The belt drive of an unmanned helicopter is engaged by swinging an idler against the belts, and this is the lever that carries it. It turns on a 25 mm steel pin standing on the front of a 16 mm bulkhead, with a 2.4 mm foot between them. The idler's overhung axle is held by an M12 bolt 170 mm from the pivot, and its 40 mm seat lies 17.5 mm ahead of the bulkhead's front face. An actuator works behind the bulkhead: its pin has a 20 mm pilot and an M10 screw, and seats level with the bulkhead's rear face, 75 mm from the pivot and 17 degrees off the line to the idler, away from the belts, where the bulkhead is notched. The belts push with 0.93 kN, centred 105 mm ahead of the bulkhead; the actuator pulls 1.9 kN, 24 mm behind its pin's seat. Twenty a year, in engine-bay heat.

The belts push ahead of this lever and the actuator pulls behind it, and both twist it the same way, so twist matters more than plain bending. The belt force acts 95 mm from the middle of the 15 mm plate: 930 x 0.095 = 88 N m, or about 30 MPa of shear at the edge of the idler's seat, where the plate is 48 mm wide. From the actuator's pin to the pivot, the actuator adds 1900 x 0.050 = 95 N m. Plate and rib take these 183 N m together, 40 mm deep and at least 26 mm wide, at about 29 MPa. I mill it from 7075.

The pivot bore is 60 mm long, through the plate and a 36 mm hub, because a short one would let the idler tilt. A rib 25 mm deep runs from the hub to 86 mm out and keeps the idler square to the belts.

A 30 mm boss, 18.5 mm high, passes through the notch to the actuator's pin. It has a 20 mm pilot bore, 6 mm deep, so the side pull goes into the pilot and not the screw. The screw's head is sunk from the front. The idler bolt screws straight into the plate, which clears the bulkhead by 2.5 mm.

CAD program (CadQuery, mm):

```python
"""Idler arm. The origin lies on the pivot's axis in the plate's front face, 17.5 ahead of the bulkhead's; z runs aft, and the idler lies toward -x.
BELT_X and BULKHEAD_X are measured aft from the rotor's mast."""

import math
import cadquery as cq

BELT_X, BELT_PITCH, BELTS = 285, 15, 11
IDLER_ARM = 170
IDLER_LEAN = 15.5
BULKHEAD_X, BULKHEAD_T = 390, 16
LEAD_IN = 0.3  # the broken edge of a milled bore, which starts what is pushed into it

GROOVE_EDGE = 10
PULLEY_TO = BELT_X + BELT_PITCH * (BELTS - 1) / 2 + GROOVE_EDGE
ARM_X = PULLEY_TO + 2.5
ARM_T = 15
ARM_HUB = 45
ARM_PIN_D = 25
CLUTCH_ARM, CLUTCH_LEAN = 75, -1.5  # from the arm's pivot to the actuator's pin
CLUTCH_ANGLE = math.radians(CLUTCH_LEAN - IDLER_LEAN)
CLUTCH_LUG = (-CLUTCH_ARM * math.cos(CLUTCH_ANGLE), -CLUTCH_ARM * math.sin(CLUTCH_ANGLE))
IDLER_ARM_OUTLINE = [(-IDLER_ARM - 22, -22), (22, -22), (22, 19), (CLUTCH_LUG[0], CLUTCH_LUG[1] + 18), (-IDLER_ARM - 22, 19)]
ARM_RIB, ARM_RIB_H = [(-86, -10), (20, -21), (20, 21), (-86, 10)], 25  # keeps the idler square to the belts
CLUTCH_SEAT = BULKHEAD_X + BULKHEAD_T
CLUTCH_PIN_D = 30
CLUTCH_PILOT = 20
CLUTCH_PILOT_L = 6
CLUTCH_BOSS_Z, CLUTCH_HEAD_Z = CLUTCH_SEAT - ARM_X, BULKHEAD_X - ARM_X

arm_outline = (
    cq.Sketch()
    .polygon([*IDLER_ARM_OUTLINE, IDLER_ARM_OUTLINE[0]])
    .vertices(">Y").fillet(60).reset()
    .vertices("<X or >X").fillet(21).reset()
)
rib_outline = (
    cq.Sketch()
    .polygon([*ARM_RIB, ARM_RIB[0]])
    .vertices("<X").fillet(9).reset()
    .vertices(">X").fillet(18).reset()
)

plate = cq.Workplane("XY").placeSketch(arm_outline).extrude(ARM_T)
rib = cq.Workplane("XY").placeSketch(rib_outline).extrude(-ARM_RIB_H)
hub = cq.Workplane("XY").circle(36 / 2).extrude(-ARM_HUB)
clutch_boss = cq.Workplane("XY", origin=(*CLUTCH_LUG, ARM_T)).circle(CLUTCH_PIN_D / 2).extrude(CLUTCH_BOSS_Z - ARM_T)
clutch_head = cq.Workplane("XY", origin=(*CLUTCH_LUG, 0)).circle(17 / 2).extrude(CLUTCH_HEAD_Z)

result = (
    plate.union(rib).union(hub).union(clutch_boss)
    .cut(clutch_head)
    .faces(">Z").workplane(origin=(*CLUTCH_LUG, 0)).cboreHole(10.5, CLUTCH_PILOT, CLUTCH_PILOT_L)
    .faces(">Z").edges(cq.selectors.RadiusNthSelector(0)).chamfer(LEAD_IN)
    .faces("<Z").workplane(origin=(0, 0, 0)).hole(ARM_PIN_D)
    .faces("<Z").workplane(origin=(-IDLER_ARM, 0, 0)).hole(12)
)
```
